- Carries a workpiece of up to 90 kg between machines; a robot holds it by one side.
- Plan 500 x 500 mm, to suit the machine tables. Datum: centre of the underside.
- Underside: four studs at ±222 mm both ways. Each has a 42 mm flange, a spigot 25 x 5 and an M10 screw through it.
- Gripped side: a like stud with an M12 thread, in the middle, 60 mm up. Two 16 mm pins at the same height, 200 mm either side. Four 20 mm pads press on the face, 55 mm off the stud both ways.
- Top, 140 mm up: eight M12 screws on a 404 mm circle.
- Pull on the side stud: 17 kN lasting, 28 kN peak.
- At most 75 kg without studs. Coolant and chips.
- 40 a year.

A solid block of this size holds 35 dm³ and weighs 95 kg even in aluminium, so it must be hollow. I mill it from 6061-T6. At 40 a year that needs no pattern, and every seat comes from the same machine.

A pocket 400 mm square and 80 deep opens the underside. It leaves a 60 mm top for the workpiece's screws and a 50 mm rim. The rim is just wide enough: a stud's 42 mm flange covers it from 201 to 243 mm off centre. Two pockets, 120 x 70 and 40 deep, in each of the sides next to the gripped one leave a 10 mm wall and save 3.6 kg more. The pallet comes to about 57 kg.

The side stud's screw passes through the rim from inside the hollow. It has to be tightened beyond the 28 kN peak. At 40 kN its 24 mm washer presses with about 130 MPa, which 6061-T6 bears. The pins' holes are reamed 24 mm deep.

The part in CadQuery (millimetres):

```python
"""Pallet. The origin lies 60 mm above the centre of the underside, level with the side stud; Z is up, and the gripped side faces -X."""

import math
import cadquery as cq

PITCH = {3: 0.5, 4: 0.7, 5: 0.8, 6: 1, 8: 1.25, 10: 1.5, 12: 1.75, 16: 2, 20: 2.5}  # ISO 261, coarse
CORE = {3: 2.5, 4: 3.3, 5: 4.2, 6: 5, 8: 6.8, 10: 8.5, 12: 10.2, 16: 14, 20: 17.5}
CLEAR = {3: 3.4, 4: 4.5, 5: 5.5, 6: 6.6, 8: 9, 10: 11, 12: 13.5, 16: 17.5, 20: 22}  # ISO 273, medium

DOWEL_D = 16
BUSH_X = 200
PALLET_W, PALLET_Z = 500, (-60, 80)
PALLET_ROOM, PALLET_POCKET, PALLET_POCKET_XS = (400, 80), (120, 70, 40), (-105, 105)
PULL_STUDS = [(x, y) for x in (-222, 222) for y in (-222, 222)]
WORK_BOLTS = (12, 8, 404)  # M, count, circle


def blind(d, depth, drill_size, drill_depth):
    """A blind hole along +Z, with the drill's cone at its end."""
    tip = drill_depth + drill_size / 2 * math.tan(math.radians(20))
    return (
        cq.Workplane("XZ")
        .polyline([
            (0, 0), (d / 2, 0), (d / 2, depth),
            (drill_size / 2, depth), (drill_size / 2, drill_depth), (0, tip),
        ])
        .close()
        .revolve(360, (0, 0), (0, 1))
        .val()
    )


def tapped(m, depth):
    return blind(m, depth, CORE[m], depth + 3 * PITCH[m])


def reamed(d, depth):
    return blind(d, depth, d - 0.25, depth + 1.5)


def drill(points, hole):
    """The hole at each of the workplane's points, along its normal."""
    return points.eachpoint(lambda loc: hole.moved(loc), useLocalCoordinates=True)


# Workplanes on the faces, with their normals into the pallet
underside = cq.Workplane("XY", origin=(0, 0, PALLET_Z[0]))
top = cq.Workplane(cq.Plane(origin=(0, 0, PALLET_Z[1]), xDir=(1, 0, 0), normal=(0, 0, -1)))
gripped = cq.Workplane("YZ", origin=(-PALLET_W / 2, 0, 0))

room = (
    underside.rect(PALLET_ROOM[0], PALLET_ROOM[0])
    .extrude(PALLET_ROOM[1])
    .edges("|Z")
    .fillet(40)
)
pallet = underside.rect(PALLET_W, PALLET_W).extrude(PALLET_Z[1] - PALLET_Z[0]).cut(room)

length, height, depth = PALLET_POCKET
pocket = cq.Workplane("XY").box(length, depth, height).edges("|Y").fillet(10)
for x in PALLET_POCKET_XS:
    for side in (1, -1):
        pallet = pallet.cut(pocket.translate((x, side * (PALLET_W - depth) / 2, sum(PALLET_Z) / 2)))

# Stud seats
pallet = (
    pallet.copyWorkplane(gripped)
    .circle(CLEAR[12] / 2)
    .cutBlind((PALLET_W - PALLET_ROOM[0]) / 2)
    .copyWorkplane(gripped)
    .circle(25 / 2)
    .cutBlind(6)
    .copyWorkplane(underside)
    .pushPoints(PULL_STUDS)
    .circle(25 / 2)
    .cutBlind(6)
)
pallet = pallet.cut(drill(underside.pushPoints(PULL_STUDS), tapped(10, 28)))

pallet = pallet.cut(drill(gripped.pushPoints([(-BUSH_X, 0), (BUSH_X, 0)]), reamed(DOWEL_D, 24)))

# The bolt circle straddles the x axis
m, count, bolt_circle = WORK_BOLTS
work_points = top.polarArray(bolt_circle / 2, 180 / count, 360, count)
pallet = pallet.cut(drill(work_points, tapped(m, 24)))

result = pallet
```
